The last piece of a robot's wrist offers the tool face to ISO 9409-1-80-6-M8, 21 mm ahead of the face of a reducer's turning output. That output is 118 mm across, with twelve M6 threads on a 104 mm circle and a place for an 8 mm pin 28 mm from the axis, at an angle midway between two of the threads; a cable tube with a 27 mm press seat, 14 mm long, is held on the same axis. Tools of 80 kg have their centre of mass up to 375 mm ahead, the drive peaks at 610 N m, and tools are changed over the years. A dot on the wrist's housing wants its fellow on the flange, to set the joint's encoder; 400 flanges a year.

Tool threads that are used again and again want a strong steel, and the shape is round, so I turn it from tempered 42CrMo4 in two chuckings and then drill, ream and tap it.

The standard gives the front: a 50 mm bore, six M8 on 80 mm and an 8 mm dowel hole. I make the bore 7 mm deep; the remaining 14 mm behind it is the cable tube's seat.

The outside is 126 mm. Its rim reaches 4 mm back over the reducer's output and centres on it. The twelve M6 heads are sunk 7 mm, so the tool lies flat, and stand between the M8 holes with at least 7 mm of steel between them. At 12 kN each and a friction of 0.12, they hold 12 × 12,000 × 0.12 × 0.052 = 900 N m, over the peak of 610.

The part in build123d (millimetres):

```python
"""Tool flange, from the middle of its tool face, z toward the tool; the reducer's output bears on it at z = -21."""

import math
from collections import namedtuple
from functools import cache
from build123d import *

FLANGE_L = 165
Metric = namedtuple("Metric", "pitch clear head key sink")
METRIC = {3: Metric(0.5, 3.4, 5.5, 2.5, 6.5), 4: Metric(0.7, 4.5, 7, 3, 8), 5: Metric(0.8, 5.5, 8.5, 4, 10),
          6: Metric(1, 6.6, 10, 5, 11), 8: Metric(1.25, 9, 13, 6, 15), 10: Metric(1.5, 11, 16, 8, 18),
          12: Metric(1.75, 13.5, 18, 10, 20), 16: Metric(2, 18, 24, 14, 26), 20: Metric(2.5, 22, 30, 17, 33)}
DRILL_POINT, HSS_POINT = 140, 118
DOWEL_D = 8
DOWEL_L = 18
MARK_D = 3
MARK_DEPTH = 1.5
AXES = {"X": Vector(1, 0, 0), "Y": Vector(0, 1, 0), "Z": Vector(0, 0, 1)}
WAYS = {sign + name: axis * (1 if sign == "+" else -1) for name, axis in AXES.items() for sign in "+-"}
ADD = Mode.ADD
CUT = Mode.SUBTRACT
Drilled = namedtuple("Drilled", "at way d depth tap tap_depth sink sink_depth reamed pitch point", defaults=(0, 0, 0, 0, False, 0, DRILL_POINT))


def point(axis, level, u, v):
    """The point (u, v) of the plane square to an axis: (y, z), (x, z) or (x, y)."""
    return Vector(*{"X": (level, u, v), "Y": (u, level, v), "Z": (u, v, level)}[axis[-1]])


def polar(radius, angle, about=(0, 0)):
    return about[0] + radius * math.cos(math.radians(angle)), about[1] + radius * math.sin(math.radians(angle))


def ring(pcd, count, first=0, about=(0, 0)):
    return [polar(pcd / 2, first + 360 * k / count, about) for k in range(count)]


def tapped(m, depth, way, level, spots, through=False):
    pitch = METRIC[m].pitch
    tap_depth = depth + (2 * pitch if through else 0)
    return [Drilled(point(way, level, *p), WAYS[way], round(m - pitch, 1), tap_depth + 3 * pitch, m, tap_depth) for p in spots]


def clear(m, depth, way, level, spots, sunk=0):
    return [Drilled(point(way, level, *p), WAYS[way], METRIC[m].clear, depth + 0.5, sink=METRIC[m].sink if sunk else 0, sink_depth=sunk) for p in spots]


def plain(d, depth, way, level, spots, reamed=False):
    return [Drilled(point(way, level, *p), WAYS[way], d, depth, reamed=reamed) for p in spots]


def dowel_holes(way, level, spots):
    return plain(DOWEL_D, DOWEL_L / 2 + 1, way, level, spots, True)


def zero_marks(way, level, spots):
    """Drilled dots, which are lined up across a joint to set its encoder."""
    return plain(MARK_D, MARK_DEPTH, way, level, spots)


Reducer = namedtuple("Reducer", "od flange pcd count m body spigot lip carrier length out_pcd out_count out_m dowel bore ratio torque kg")
RV2 = Reducer(280, 25, 260, 16, 10, 240, 230, 8, 204, 118, 160, 15, 12, -50, 0, 156, 3700, 42)
RV6 = Reducer(158, 14, 146, 8, 6, 134, 126, 5, 118, 58, 104, 12, 6, 28, 31, 27, 245, 5.5)
Guide = namedtuple("Guide", "od bore length seat seat_l collar taper seal seal_w")
GUIDE6 = Guide(30, 22, 105, 27, 14, 0, 5, 40, 7)


def carrier_spots(rv, about=(0, 0), turn=0):
    """The screws into a reducer's turning output, evenly spaced; only those of RV2 stand in three groups."""
    if rv is RV2:
        return [polar(rv.out_pcd / 2, turn + 20 * k, about) for k in range(18) if k % 6]
    return ring(rv.out_pcd, rv.out_count, 180 / rv.out_count, about)


PILOT_L = 4
SEAT6_X = 86
FLANGE_D, FLANGE_T, FLANGE_PCD, FLANGE_BORE = 126, FLANGE_L - SEAT6_X - RV6.length, 80, 50
FLANGE_PROFILE = [(GUIDE6.seat / 2, 0.5 - FLANGE_T), (GUIDE6.seat / 2 + 0.5, -FLANGE_T), (RV6.carrier / 2, -FLANGE_T), (RV6.carrier / 2, 0.5 - FLANGE_T - PILOT_L),
                  (RV6.carrier / 2 + 0.5, -FLANGE_T - PILOT_L), (FLANGE_D / 2, -FLANGE_T - PILOT_L), (FLANGE_D / 2, -1),
                  (FLANGE_D / 2 - 1, 0), (FLANGE_BORE / 2 + 0.5, 0), (FLANGE_BORE / 2, -0.5), (FLANGE_BORE / 2, -7), (GUIDE6.seat / 2, -7)]
FLANGE_HOLES = {"carrier": clear(6, FLANGE_T, "+Z", 0, carrier_spots(RV6), 7), "tool": tapped(8, FLANGE_T, "+Z", 0, ring(FLANGE_PCD, 6), True),
                "dowel": dowel_holes("+Z", 0, [(0, FLANGE_PCD / 2)]), "J6 dowel": dowel_holes("-Z", -FLANGE_T, [(RV6.dowel, 0)]),
                "zero": zero_marks("+Y", FLANGE_D / 2, [(0, 3 - FLANGE_T)])}


def figure(outline):
    """A sketch from a circle (u, v, d) or from corners (u, v), each with its radius if it is rounded."""
    if not isinstance(outline, (tuple, list)):
        return outline
    if isinstance(outline, tuple):
        return Face(Wire.make_circle(outline[2] / 2, Plane((*outline[:2], 0))))
    corners = [p[:2] for p in outline]
    area = sum(a[0] * b[1] - a[1] * b[0] for a, b in zip(corners, corners[1:] + corners[:1]))
    face = Face(Wire.make_polygon(corners[::1 if area > 0 else -1]))
    for u, v, radius in (p for p in outline if len(p) > 2 and p[2]):
        face = face.fillet_2d(radius, [min(face.vertices(), key=lambda c: math.dist((c.X, c.Y), (u, v)))])
    return face


def turned(profile, axis="Z", mode=ADD):
    """Revolves a profile of (radius, place along the axis)."""
    plane = {"Z": Plane.XZ, "X": Plane.YX, "Y": Plane.XY}[axis]
    revolve(plane * figure(profile), Axis((0, 0, 0), AXES[axis]), mode=mode)


@cache
def drill_cutter(d, depth, wide, deep, angle):
    mouth = [(wide / 2, 0), (wide / 2, -deep), (d / 2, -deep)] if wide else [(d / 2, 0)]
    tip = depth + d / 2 / math.tan(math.radians((angle if depth < 100 else HSS_POINT) / 2))
    with BuildPart() as cutter:
        turned([(0, 0), *mouth, (d / 2, -depth), (0, -tip)])
    return cutter.part


def drill(*patterns):
    """Cuts holes, with their threads at the major diameter and the drill's point."""
    add([Plane(h.at, z_dir=h.way).location * drill_cutter(h.d, h.depth, h.tap or h.sink, h.tap_depth or h.sink_depth, h.point)
         for holes in patterns for h in holes], mode=CUT)


with BuildPart() as flange:
    turned(FLANGE_PROFILE)
    drill(*FLANGE_HOLES.values())

result = flange.part
```
